- Steadies an upright air pipe and a thin tube beside a column, so that neither rattles.
- Datum: the pipe's axis. The column's face is 23 mm behind it.
- Pipe: 12 mm across. The band slides on over its end before the pipe is fitted.
- Tube: 6 mm across, its centre 7 mm to the right of the pipe and 16 mm behind it. It is threaded through afterwards.
- Column: a T-slot with its centre line 33 mm to the left of the pipe takes an M5 screw, 14 mm long, and a slot nut. The nut's thread starts 2 mm below the face.
- Load: a tug on the tube by hand. The pipe is held elsewhere.
- Room temperature.
- Yearly: 60.

Two parallel holes and a sideways tab would take several set-ups to mill, for a piece that carries almost nothing. Printed in PA12 powder it is one piece with no tooling, which suits 60 a year, and the soft plastic doesn't scratch the pipe.

The body is 24 mm wide and 28 mm tall. It is round in front and runs straight back to the column's face, so it rests there and can't twist. The pipe's hole is 12.4 mm and the tube's 6.8 mm; both slide freely but hardly rattle.

A tab, 6 mm thick and 16 mm high, reaches left to the slot with a 5.5 mm hole. At that thickness the 14 mm screw passes 8 mm into the slot and fills the nut. The screw needs only a light pull, since plastic creeps under a tight one.

The part in build123d (millimetres):

```python
"""Pipe band. It steadies the pipe and the long air tube, and is screwed to an inner slot."""

import math
from dataclasses import dataclass
from build123d import *

CLEAR = {3: 3.4, 4: 4.5, 5: 5.5, 6: 6.6, 8: 9.0}
SLOT_PITCH = 30
COLUMN_Y = 312
INNER = SLOT_PITCH / 2
FLANGE_T = 6
SHAFT_Y = 289
PIPE_X = 48
PIPE_D = 12
BLOCK_BACK = COLUMN_Y - SHAFT_Y
BAND_OD = 24
BAND_H = 28
BAND_TAB = 16
BAND_TUBE = (7, 16)
TUBE_D = 6
Y = Vector(0, 1, 0)
Z = Vector(0, 0, 1)


@dataclass(frozen=True)
class Bore:
    """A drilled hole from a point, with its thread, its lead-in and the drill's point."""

    at: tuple
    along: Vector
    d: float
    depth: float
    tap: float = 0
    pitch: float = 0
    tap_depth: float = 0
    point: float = 118
    mouth: float = 0
    reamed: bool = False


def through(at, along, d, depth, mouth=0, reamed=False):
    return Bore(tuple(at), along, d, depth, point=180, mouth=mouth, reamed=reamed)


def drill(bores):
    """Cuts holes in the part that is being built."""
    for b in bores:
        rim = [(b.tap / 2, 0), (b.tap / 2, b.tap_depth), (b.d / 2, b.tap_depth)] if b.tap else [(b.d / 2 + b.mouth, 0), (b.d / 2, b.mouth)]
        tip = b.depth + b.d / 2 / math.tan(math.radians(b.point / 2))
        corners = [(0, 0), *rim, (b.d / 2, b.depth), (0, round(tip, 6))]
        corners = corners[:-3] + corners[-1:] if b.tap and b.tap_depth == b.depth else corners
        revolve(at(b.at, b.along) * Rot(0, 0, 50) * turned(corners), Axis(b.at, b.along), mode=Mode.SUBTRACT)


def at(point, up=Z, x=None):
    """A place whose z points along up."""
    return Plane(tuple(point), x_dir=x, z_dir=up).location


def face(corners):
    return Face(Wire.make_polygon(list(dict.fromkeys(corners))))


def turned(corners):
    """A half section of (radius, z) corners, ready to revolve about Z."""
    return Plane.XZ * face(corners)


screw = INNER - PIPE_X
with BuildPart() as band:
    with BuildSketch() as plan:
        Circle(BAND_OD / 2)
        Rectangle(BAND_OD, BLOCK_BACK, align=(Align.CENTER, Align.MIN))
        Circle(PIPE_D / 2 + 0.2, mode=Mode.SUBTRACT)
        with Locations(BAND_TUBE):
            Circle(TUBE_D / 2 + 0.4, mode=Mode.SUBTRACT)
    extrude(amount=BAND_H)
    with Locations((0, BLOCK_BACK, BAND_H)):
        with Locations((-BAND_OD / 2, 0)):
            Box(8 - screw - BAND_OD / 2, FLANGE_T, BAND_TAB, align=Align.MAX)
    drill([through((screw, BLOCK_BACK, BAND_H - BAND_TAB / 2), -Y, CLEAR[5], FLANGE_T)])

result = band.part
```
